A lifter's gripper steadies its load between two plastic pads. One is fixed; this part carries the other and slides under the gripper's spine. We build 30 a year.

1. The spine is a folded channel, 110 mm wide and 3.4 mm thick. Its underside is flat over the middle 94 mm, between rounded edges. A slot along its middle is 6.5 mm wide, with its end centres 110 mm apart.
2. The pad must move by at least 75 mm, stay square, and be clamped by hand without tools. A star knob with an M6 x 10 stud and a shoulder screw, 6 mm thick with an M5 thread, both work from above through the slot.
3. The pad is an upright plate, 160 mm wide and 62 mm high, with its middle 66 mm below the spine. Two M5 countersunk screws, 40 mm apart and 46 mm below the spine, reach 6 mm out of its back.
4. A swinging load pushes on the pad with up to 200 N.

An angle is the natural shape: one leg slides under the spine, the other hangs down behind the pad. It is laser cut from 6.35 mm 304, bent once, then tapped in a jig. The knob's 5 mm core hole ends only about 1 mm from the bend, and would be pulled out of shape if it were cut in the flat, so it is drilled in the jig after bending.

The thickness is there for the threads. Knob, shoulder screw and pad screws all go straight into the sheet, so nobody has to hold a nut. At 200 N, 63 mm below the sliding leg, the bending stress is only 17 MPa.

Two points in one slot keep the pad square. Knob and shoulder screw stand 25 mm apart, which leaves 110 - 25 = 85 mm of travel.

The slide is as wide as the spine, 110 mm, so it bears on the full width of the flat underside when clamped. The upright leg ends at the pad's middle; both screws are above that, and the pad is stiff enough to stand free below.

The model, in CadQuery:

```python
"""Pad slide. The origin lies on the gripper's turning axis, 56 mm above the spine's underside (KEEL_Z); the slot runs along y."""

import cadquery as cq

G64 = 6.35
BEND_R = {G64: 12}  # inside radius on the brake
KEEL_W = 110
KEEL_Z = -56
PAD_KNOB = 130
PAD_GUIDE = 155
UNIT_Y = -164
UNIT_SIZE = (100, 112, 35)
LOAD_PAD_Z = -122
LOAD_PAD_BOLTS = [(-20, 20), (20, 20)]
LOAD_PAD_Y = -UNIT_Y - UNIT_SIZE[1] / 2
TOOL_T = G64

t = TOOL_T
r = BEND_R[t] + t  # outside radius of the bend
slide = (
    cq.Workplane("YZ")
    .moveTo(LOAD_PAD_Y, LOAD_PAD_Z)
    .lineTo(LOAD_PAD_Y, KEEL_Z - r)
    .tangentArcPoint((LOAD_PAD_Y + r, KEEL_Z), relative=False)
    .lineTo(PAD_GUIDE + 15, KEEL_Z)
    .lineTo(PAD_GUIDE + 15, KEEL_Z - t)
    .lineTo(LOAD_PAD_Y + r, KEEL_Z - t)
    .tangentArcPoint((LOAD_PAD_Y + t, KEEL_Z - r), relative=False)
    .lineTo(LOAD_PAD_Y + t, LOAD_PAD_Z)
    .close()
    .extrude(KEEL_W / 2, both=True)
)

# knob and guide holes, from above
top = cq.Workplane("XY", origin=(0, 0, KEEL_Z))
slide = slide.copyWorkplane(top).pushPoints([(0, PAD_KNOB)]).hole(6, t)
slide = slide.copyWorkplane(top).pushPoints([(0, PAD_GUIDE)]).hole(5, t)

# load pad bolts, from the near side
near = cq.Workplane("XZ", origin=(0, LOAD_PAD_Y, LOAD_PAD_Z))
slide = slide.copyWorkplane(near).pushPoints(LOAD_PAD_BOLTS).hole(5, t)

result = slide
```
